This shaft takes a motor's torque through a robot's forearm to a gear in the wrist. It runs inside another turning tube. Distances are from the motor's face.

- Motor end: a sleeve, bore 14.46, from 41 to 68, with a keyway for a 5 x 5 x 18 key. It is pressed on.
- Wrist end: a gear from 959 to 979 that slides on as the wrist is fitted. Its bore is 15.1, with six ribs 3.8 wide that reach in to a 12.3 circle.
- The tube round it has a bore of at least 17 mm from 71 to 955. Two oil-filled bushes in it, bore 15.05 and 20 long, are centred at 231 and 795.
- Torque 10.5 N·m, 26 at the peak; up to 3,000 rpm.
- Long parts can't be hobbed in this shop.
- Yearly need: 1,500.

The bushes fix the diameter at 15, a stock size of hardened, ground shafting that needs no work over most of its length. It is sawn to 935 mm and reaches from 42 to 977.

Whirling is the risk. Held only at its ends, 890 mm apart, a 15 mm shaft whirls at about 2,300 rpm, below its top speed. Between the bushes, 564 apart, the figure is about 5,700 rpm.

At the motor end 26 mm are ground to 14.5, which gives 0.04 of interference in the sleeve. A key seat 3 deep backs up the fit.

Six straight grooves, 4 wide, 1.8 deep and 20 long, are milled at the wrist end. Their mouths flare to 6 and the tip is coned, so the gear finds them blind. The core there is 11.4 across and sees 16 x 26,000 / (π x 11.4³) = 89 MPa. The ribs press the flanks with under 40 MPa at the peak.

CAD program (build123d, mm):

```python
"""A5 shaft. z runs toward the wrist, and z = 0 lies 240 from the motor's face."""

import math
from collections import namedtuple
from build123d import *

LEAD_IN = 0.5
PITCH = {3: 0.5, 4: 0.7, 5: 0.8, 6: 1, 8: 1.25, 10: 1.5, 12: 1.75, 16: 2, 20: 2.5, 24: 3}
TAP_DRILL = {3: 2.5, 4: 3.3, 5: 4.2, 6: 5, 8: 6.8, 10: 8.5, 12: 10.2, 16: 14, 20: 17.5, 24: 21}
X, Y, Z = Vector(1, 0, 0), Vector(0, 1, 0), Vector(0, 0, 1)


def on(at, way, x=None):
    """A place whose z points the given way."""
    return Plane(at, x_dir=x or (Z if abs(Vector(way).X) > 0.9 else X - Vector(way) * Vector(way).X), z_dir=way).location


def toward(angle, second=Y):
    """The unit vector at this angle from X toward a second axis."""
    return X * math.cos(math.radians(angle)) + second * math.sin(math.radians(angle))


Seat = namedtuple("Seat", "points way d height cored mouth", defaults=[0, 0])  # a round face or bore, from its floor outward; a fit has a lead-in at its mouth
Slot = namedtuple("Slot", "points way d height")  # round-ended between two points of its floor
Flat = namedtuple("Flat", "points way length width height")  # a faced pad about a point


def core_drill(hole):
    return hole.d if not hole.thread else TAP_DRILL[hole.d] if hole.pitch == PITCH.get(hole.d) else hole.d - hole.pitch


def turned(profile, place=Location(), radius=0, corners=()):
    """A solid of revolution about z from (r, z) corners; the listed corners are rounded."""
    with BuildPart() as solid:
        with BuildSketch(Plane.XZ) as half:
            Polygon(*profile, align=None)
            if radius:
                fillet([v for v in half.vertices() if any(math.dist((v.X, v.Y), profile[k]) < 1e-4 for k in corners)], radius)
        revolve(axis=Axis.Z)
    return solid.solid().moved(place)


def rod(d, start, end, place=Location()):
    return Solid.make_cylinder(d / 2, abs(end - start), Plane.XY.offset(min(start, end))).moved(place)


def block(x, y, z):
    """A box between two values on each axis."""
    return Solid.make_box(*(abs(b - a) for a, b in (x, y, z)), Plane((min(x), min(y), min(z))))


def outline(corners, radius=0):
    """A face from corners (u, v) or (u, v, own radius)."""
    clockwise = sum(a[0] * b[1] - a[1] * b[0] for a, b in zip(corners, [*corners[1:], corners[0]])) < 0
    with BuildSketch() as sketch:
        Polygon(*[c[:2] for c in corners[::-1 if clockwise else 1]], align=None)
        for corner in corners:
            if r := corner[2] if len(corner) > 2 else radius:
                fillet(sketch.vertices().sort_by_distance((*corner[:2], 0))[0], r)
    return sketch.face()


def oblong(u, v, radius):
    return outline([(u[0], v[0]), (u[1], v[0]), (u[1], v[1]), (u[0], v[1])], radius)


def cutters(cuts):
    """The solids that seats, holes, slots and flats take away."""
    solids = []
    for cut in cuts:
        points = cut.points
        if isinstance(cut, Slot):
            a, b = map(Vector, points)
            with BuildSketch(Plane((a + b) / 2, x_dir=b - a, z_dir=cut.way)) as slot:
                SlotCenterToCenter((b - a).length, cut.d)
            solids.append(Solid.extrude(slot.sketch.face(), cut.way * cut.height))
            continue
        if isinstance(cut, Seat):
            r = cut.d / 2
            cutter = turned([(0, 0), (r, 0), (r, cut.mouth - LEAD_IN), (r + LEAD_IN, cut.mouth), (0, cut.mouth)]) if cut.mouth else rod(cut.d, 0, cut.height)
        elif isinstance(cut, Flat):
            cutter = block((-cut.length / 2, cut.length / 2), (-cut.width / 2, cut.width / 2), (0, cut.height))
        else:
            r = core_drill(cut) / 2
            wall = [(r, -cut.thread), (cut.d / 2, -cut.thread)] if cut.thread else []
            cutter = turned([(0, 0), (0, -cut.depth - r / math.tan(math.radians(cut.point / 2))), (r, -cut.depth), *wall, (cut.d / 2, 0)])
        solids += [cutter.moved(on(point, cut.way)) for point in points]
    return solids


def round_piece(profile, cuts=(), keyways=(), grooves=()):
    """A turned piece with its holes, its keyways (width, reach from the axis, from, to) and its grooves."""
    with BuildPart() as piece:
        with BuildSketch(Plane.XZ):
            Polygon(*profile, align=None)
            for d, start, end, inside in grooves:
                add(oblong((0, d / 2) if inside else (d / 2, 2 * d), (start, end), 0), mode=Mode.SUBTRACT)
        revolve(axis=Axis.Z)
        for width, reach, start, end in keyways:
            add(block((0, reach), (-width / 2, width / 2), (start, end)), mode=Mode.SUBTRACT)
        if cuts:
            add(cutters(cuts), mode=Mode.SUBTRACT)
    return piece.part


SPLINE_ANGLES = range(0, 360, 60)
SPLINE_GROOVE = (4, 1.8)
SPLINE_FLARE = 6


def spline_cuts(d, tip, end):
    """The grooves, with flared mouths at the shaft's tip."""
    width, depth = SPLINE_GROOVE
    beyond = tip + math.copysign(width, tip - end)
    return [Slot([toward(a) * (d / 2 - depth) + Z * z for z in (to, beyond)], toward(a), wide, depth) for wide, to in ((width, end), (SPLINE_FLARE, tip)) for a in SPLINE_ANGLES]


SHAFT_D = 15
SHAFT_KEY = (5, 5, 18, 3)
SEAT_STEP = 0.5  # a long shaft is ground so much thinner under its pressed hub, whose fit alone carries over 100 N m


def keyseat(key, at):
    width, _, length, depth = key
    return Slot([at + Z * s * (length - width) / 2 for s in (-1, 1)], X, width, depth)


Shaft = namedtuple("Shaft", "d wall reliefs spline key key_at grooves")  # reliefs: what is ground off each end, as runs of (depth, z)
POINT = 0.45


def drive_shaft(d, wall, hub, tip, spline, seat, key, step=SEAT_STEP, grooves=()):
    """A keyed seat at z = hub, and a spline at z = tip."""
    s = math.copysign(1, tip - hub)
    reliefs = [[(POINT, hub), (step / 2, hub + s), (step / 2, hub + s * seat), (0, hub + s * (seat + 1))], [(0, tip - 2 * s), (POINT, tip)]]
    return Shaft(d, wall, reliefs, (tip, tip - s * spline), key, Vector((d - step) / 2 - key[3], 0, hub + s * (key[2] / 2 + 3)), grooves)


A5_SHAFT = drive_shaft(SHAFT_D, 0, -198, 737, 20, 26, SHAFT_KEY)


def shaft_cuts(shaft):
    return [keyseat(shaft.key, shaft.key_at), *spline_cuts(shaft.d, *shaft.spline)]


shaft = A5_SHAFT

outer = [(shaft.d / 2 - depth, z) for run in shaft.reliefs for depth, z in run]
bore = shaft.wall and shaft.d / 2 - shaft.wall

result = round_piece([*outer, (bore, outer[-1][1]), (bore, outer[0][1])], shaft_cuts(shaft), grooves=shaft.grooves)
```
